Three planet gears drive this shaft, and it drives a pinion with up to 40 N m, in grease and both ways. Along its axis, from z = 0 at the inner face of a plate that holds the planets' pins at their free ends, come the planets (17.4 mm across, 10 wide, with a 0.5 mm washer on each side and 0.2 mm of float) on 6 x 17.8 mm pins 13.5 mm from the axis; a 12 mm sun up to z 11.6; two bearing cones of 20 mm bore at z 19.1 to 34.1 and 40.1 to 55.1; and a pinion of 17 mm bore with a 5 mm keyway from z 55.1, held by a washer at z 67.6 and an M5 screw. The plate has three M4 screws midway between the pins, 13.5 mm out, everything turns inside a 42.2 mm toothed bore, and 400 are made a year.

One piece does both jobs, cage and shaft, so no joint has to carry the 40 N m between them. It is turned from toughened 42CrMo4 and ground on the shaft. The pockets and pin holes are then cut with the ground journal as reference.

The cage is 38 mm across, 2.1 mm clear of the ring's bore all round. Three 19 mm pockets, 11.2 mm deep, take the planets and leave three posts. At least 2 mm of steel remains between each post's M4 thread and the pockets beside it.

The pins press 4 mm into blind holes with 2 mm vents. Each hole lies within a 0.012 mm zone, because the plate has to fit all three pins.

The shaft steps from 20.01 to 17.02 mm, both press fits. The key seat is 3 mm deep and leaves a 14 mm core, which 40 N m twists at about 75 MPa. The shaft ends 0.5 mm short of the washer, so the screw clamps the pinion.

The model, in CadQuery:

```python
"""Carrier. Its origin is on the ends of the three posts that the planets' pockets leave."""

import math
import cadquery as cq

PITCH = {2: 0.4, 2.5: 0.45, 3: 0.5, 4: 0.7, 5: 0.8}  # ISO 261 coarse threads
DRILL_POINT = 140
EDGE = 0.5
SMALL_EDGE = 0.3
MOUTH = 0.2  # chamfer at threads and pin holes
TIGHT = 0.02
SEAT = 0.01
SHORT = 0.5  # a shaft ends so far inside the part that is clamped on it
DECK = 36
MAIN_SUNK = 5.5
GEAR_W = 15
COLLAR_H = 4.5
PINION_W = 16
PINION_SHAFT_D = 17
KEY_W = 5
KEY_L = 12
KEY_SEAT = 3
END_WASHER_T = 3.5
END_SCREW = 5
END_THREAD = 10
STAGE_MODULE = 0.6
SUN_TEETH = 18
PLANET_TEETH = 27
PLANETS = 3
ORBIT = STAGE_MODULE * (SUN_TEETH + PLANET_TEETH) / 2
PLANET_W = 10
PIN_D = 6
PIN_SEAT = 4
PIN_VENT = 2
SHIM_T = 0.5
PLANET_FLOAT = 0.2
CAGE_D, CAGE_H, CAGE_BORE, CAGE_BORE_DEPTH, POCKET_D = 38, 18, 15, 13, 19
POCKET_H = PLANET_W + 2 * SHIM_T + PLANET_FLOAT
PLATE_SCREW = 4
PLATE_THREAD = 7.5
TAPER_BORE = 20
TAPER_W = 15
CONE_SHOULDER_D = 28
SPACER_L = 6
BODY_L = 36
HEAD_L = 21
ADAPTER_H = 31.5
Z_HEAD = ADAPTER_H + BODY_L
Z_BASE = Z_HEAD + HEAD_L
Z_DECK = Z_BASE + DECK
Z_MAIN = Z_DECK - MAIN_SUNK
Z_GEAR = Z_MAIN - COLLAR_H - GEAR_W
Z_PINION = Z_GEAR + (GEAR_W - PINION_W) / 2
Z_END_WASHER = Z_PINION + PINION_W - END_WASHER_T
Z_UPPER_BEARING = Z_PINION - TAPER_W  # both bearings are placed by the faces that they turn to the spacer
Z_LOWER_BEARING = Z_UPPER_BEARING - SPACER_L
Z_PLANETS = ADAPTER_H + BODY_L / 2
Z_CARRIER = Z_PLANETS - POCKET_H / 2
SHAFT_END = Z_END_WASHER - SHORT - Z_CARRIER


def around(pcd, angles):
    return [(pcd / 2 * math.cos(math.radians(a)), pcd / 2 * math.sin(math.radians(a))) for a in angles]


def evenly(count, start=0):
    return [start + 360 * k / count for k in range(count)]


def point_length(d):
    return d / 2 / math.tan(math.radians(DRILL_POINT / 2))


def drill_depth(d, thread):
    """Full-diameter depth of the core hole under a blind thread."""
    return thread + 1.6 * PITCH[d]


PLANET_HOLES = around(2 * ORBIT, evenly(PLANETS))
POST_HOLES = around(2 * ORBIT, evenly(PLANETS, 180 / PLANETS))
CARRIER_SEAT, CARRIER_STEP = Z_LOWER_BEARING - TAPER_W - Z_CARRIER, Z_PINION - SHORT - Z_CARRIER
CARRIER_OUTSIDE = [(CAGE_D, 0, SMALL_EDGE), (CAGE_D, CAGE_H, EDGE), (CONE_SHOULDER_D, CAGE_H), (CONE_SHOULDER_D, CARRIER_SEAT), (TAPER_BORE + SEAT, CARRIER_SEAT),
                   (TAPER_BORE + SEAT, CARRIER_STEP, EDGE), (PINION_SHAFT_D + TIGHT, CARRIER_STEP), (PINION_SHAFT_D + TIGHT, SHAFT_END, EDGE)]
CARRIER_INSIDE = [(CAGE_BORE, 0, SMALL_EDGE), (CAGE_BORE, CAGE_BORE_DEPTH), (0, CAGE_BORE_DEPTH), (0, SHAFT_END)]


def chamfered(corners):
    """The (radius, z) points of a closed contour, with its chamfers cut."""
    points = []
    for k, (d, z, *size) in enumerate(corners):
        if not size:
            points.append((d / 2, z))
            continue
        for other in (corners[k - 1], corners[(k + 1) % len(corners)]):
            dr, dz = (other[0] - d) / 2, other[1] - z
            share = size[0] / math.hypot(dr, dz)
            points.append((d / 2 + share * dr, z + share * dz))
    return points


def half_section(outside, inside):
    """The sketch that a turned piece is revolved from."""
    return cq.Workplane("XZ").polyline(chamfered([*outside, *inside[::-1]])).close()


def hole_cutter(*steps):
    """A blind hole down from z = 0: a chamfered mouth, (diameter, depth) steps and the drill's point."""
    contour, top = [(steps[0][0] + 2 * MOUTH, 0)], MOUTH
    for d, depth in steps:
        contour += [(d, -top), (d, -depth)]
        top = depth
    inside = [(0, 0), (0, -top - point_length(steps[-1][0]))]
    return half_section(contour, inside).revolve(360, (0, 0, 0), (0, 1, 0))


def tapped(d, thread):
    return hole_cutter((d, thread), (d - PITCH[d], drill_depth(d, thread)))


carrier = half_section(CARRIER_OUTSIDE, CARRIER_INSIDE).revolve(360, (0, 0, 0), (0, 1, 0))
carrier = carrier.cut(cq.Workplane("XY").pushPoints(PLANET_HOLES).circle(POCKET_D / 2).extrude(POCKET_H))

# Each pin is pressed down to the floor of its hole, which is vented.
pocket_floor = cq.Workplane(cq.Plane(origin=(0, 0, POCKET_H), xDir=(1, 0, 0), normal=(0, 0, -1)))
carrier = (
    carrier.copyWorkplane(pocket_floor)
    .pushPoints(PLANET_HOLES)
    .cskHole(PIN_D - TIGHT, PIN_D - TIGHT + 2 * MOUTH, 90, PIN_SEAT)
    .pushPoints(PLANET_HOLES)
    .hole(PIN_VENT)
)

post_thread = tapped(PLATE_SCREW, PLATE_THREAD).rotate((0, 0, 0), (1, 0, 0), 180)
for x, y in POST_HOLES:
    carrier = carrier.cut(post_thread.translate((x, y, 0)))

# The key seat runs out at the shaft's end.
key_seat = (
    cq.Workplane("YZ", origin=(PINION_SHAFT_D / 2 - KEY_SEAT, 0, SHAFT_END))
    .slot2D(2 * KEY_L, KEY_W, 90)
    .extrude(KEY_W)
)
carrier = carrier.cut(key_seat)
carrier = carrier.cut(tapped(END_SCREW, END_THREAD).translate((0, 0, SHAFT_END)))

result = carrier
```
